This door closes the cell bay in the underside of a toy robot, 100,000 a year. A child must not open it without a screwdriver; a rim on the floor will follow its outline.

Datum: middle of the bay's mouth, on the floor's underside; z points into the bay.
- Mouth: x ±20.4, y ±19.6 mm.
- Beyond the edge at x = +20.4 the floor is 1.8 mm thick. Above it are two pockets, 2.9 mm deep and 6.6 mm wide, at y = -15 and +15.5.
- A brass M2.5 insert sits at x = -24.9, y = 0.5, with its lower end at z = 0.5. Its screw must stay with the door: a nylon washer, 5 x 0.5 mm, grips the thread behind the door and lies in a recess below the insert.
- The cell's lower face is at z = 2. A foam pad, 32 x 20 x 3 mm, is stuck to the door and presses on it.

Room: x from -30 to +23.3, y ±22, and 2.5 mm below the underside. It must hold the 10.6 g cell in a 900 mm drop.

One side hooks in and the other is screwed, so a single screw locks the door. At this volume it is moulded in ABS, hooks included.

The plate is 2 mm thick and overlaps the mouth by 1.1 mm on three sides. The fourth edge stops 0.2 mm short of the mouth's edge, because there two hooks, 6 mm wide, reach 2.3 mm over the floor. They have 0.3 mm of play on each side in their pockets. Their undersides sit 0.1 to 0.2 mm above the 1.8 mm floor, so the door can tilt in.

An ear carries the 2.9 mm hole for the M2.5 screw outside the bay, where it takes no room from the cell. The 5 mm washer on the screw can't pass this hole, so the screw stays in the door. A rib 1.7 mm high runs round just inside the mouth. It stiffens the plate against the foam, which is squeezed from 3 to 2 mm, and leaves the middle flat for the pad.

The part in FreeCAD (millimetres):

```python
"""Battery door, drawn in the robot's coordinates: the brief's datum is at (-7.7, 4.5, 9.5), and the axes point the same way."""

import math
import FreeCAD as App
import Part
from FreeCAD import Vector

WALL = 1.8
FLOOR_Z = 9.5
BAY = (-28, 12.6, -15, 24)
DOOR_T, DOOR_LAP, DOOR_HOOK_YS, DOOR_HOOK_W = 2, 1.2, (-10.5, 20), 6
DOOR_SCREW = (-32.6, 5)
DOOR_SCREW_D = 2.5


def outline(z, *points):
    """A closed wire at z through rounded corners (x, y, radius)."""
    spots = [Vector(x, y, z) for x, y, radius in points]
    arcs = []
    for k, spot in enumerate(spots):
        radius = points[k][2]
        a = (spots[k - 1] - spot).normalize()
        b = (spots[(k + 1) % len(spots)] - spot).normalize()
        half = a.getAngle(b) / 2
        reach = radius / math.tan(half)
        middle = spot + (a + b).normalize() * (radius / math.sin(half) - radius)
        arcs.append((spot + a * reach, middle, spot + b * reach))
    edges = []
    for k, (start, middle, end) in enumerate(arcs):
        edges.append(Part.Arc(start, middle, end).toShape())
        edges.append(Part.LineSegment(end, arcs[(k + 1) % len(arcs)][0]).toShape())
    return Part.Wire(edges)


def oblong(x0, x1, y0, y1, radius, z):
    return outline(z, *[(x, y, radius) for x, y in ((x0, y0), (x1, y0), (x1, y1), (x0, y1))])


def drafted(x0, x1, y0, y1, radius, z, depth, draft):
    """An oblong at z, raised by depth; it narrows by the draft, or widens if that is negative."""
    inset = depth * math.tan(math.radians(draft))
    near = oblong(x0, x1, y0, y1, radius, z)
    far = oblong(x0 + inset, x1 - inset, y0 + inset, y1 - inset, radius - inset, z + depth)
    return Part.makeLoft([near, far], True, True)


def door_outline(z):
    """The door laps over the bay's mouth, but for the edge with the hooks, and has an ear for the screw."""
    (x0, x1, y0, y1), (x, y) = BAY, DOOR_SCREW
    left, front, back = x0 - DOOR_LAP, y0 - DOOR_LAP, y1 + DOOR_LAP
    return outline(z, (x1 - 0.1, front, 1), (x1 - 0.1, back, 1), (left, back, 1.5), (left, y + 10, 4), (x - 3.4, y + 3, 3), (x - 3.4, y - 3, 3), (left, y - 10, 4), (left, front, 1.5))


x0, x1, y0, y1 = BAY
edge, ledge = x1 - 0.1, FLOOR_Z + WALL
hook = [(edge - 1.8, FLOOR_Z), (edge, FLOOR_Z), (edge, ledge + 0.1), (edge + 2.5, ledge + 0.2), (edge + 2.5, ledge + 1.4), (edge - 1.7, ledge + 1.8)]

door = Part.Face(door_outline(FLOOR_Z - DOOR_T)).extrude(Vector(0, 0, DOOR_T))
door = door.fuse(drafted(x0 + 0.2, edge, y0 + 0.2, y1 - 0.2, 1.4, FLOOR_Z, 1.7, 3)).removeSplitter()  # a rib all round
door = door.cut(drafted(x0 + 1.5, edge - 1.3, y0 + 1.5, y1 - 1.5, 0.5, FLOOR_Z, 1.7, -3))

hooks = []
for y in DOOR_HOOK_YS:
    corners = [Vector(px, y - DOOR_HOOK_W / 2, pz) for px, pz in hook]
    profile = Part.Face(Part.makePolygon(corners + corners[:1]))
    hooks.append(profile.extrude(Vector(0, DOOR_HOOK_W, 0)))
door = door.multiFuse(hooks).removeSplitter()

screw_hole = Part.makeCylinder(DOOR_SCREW_D / 2 + 0.2, DOOR_T + 2, Vector(*DOOR_SCREW, FLOOR_Z - DOOR_T - 1))
door = door.cut(screw_hole)

result = door
Part.show(result)
```
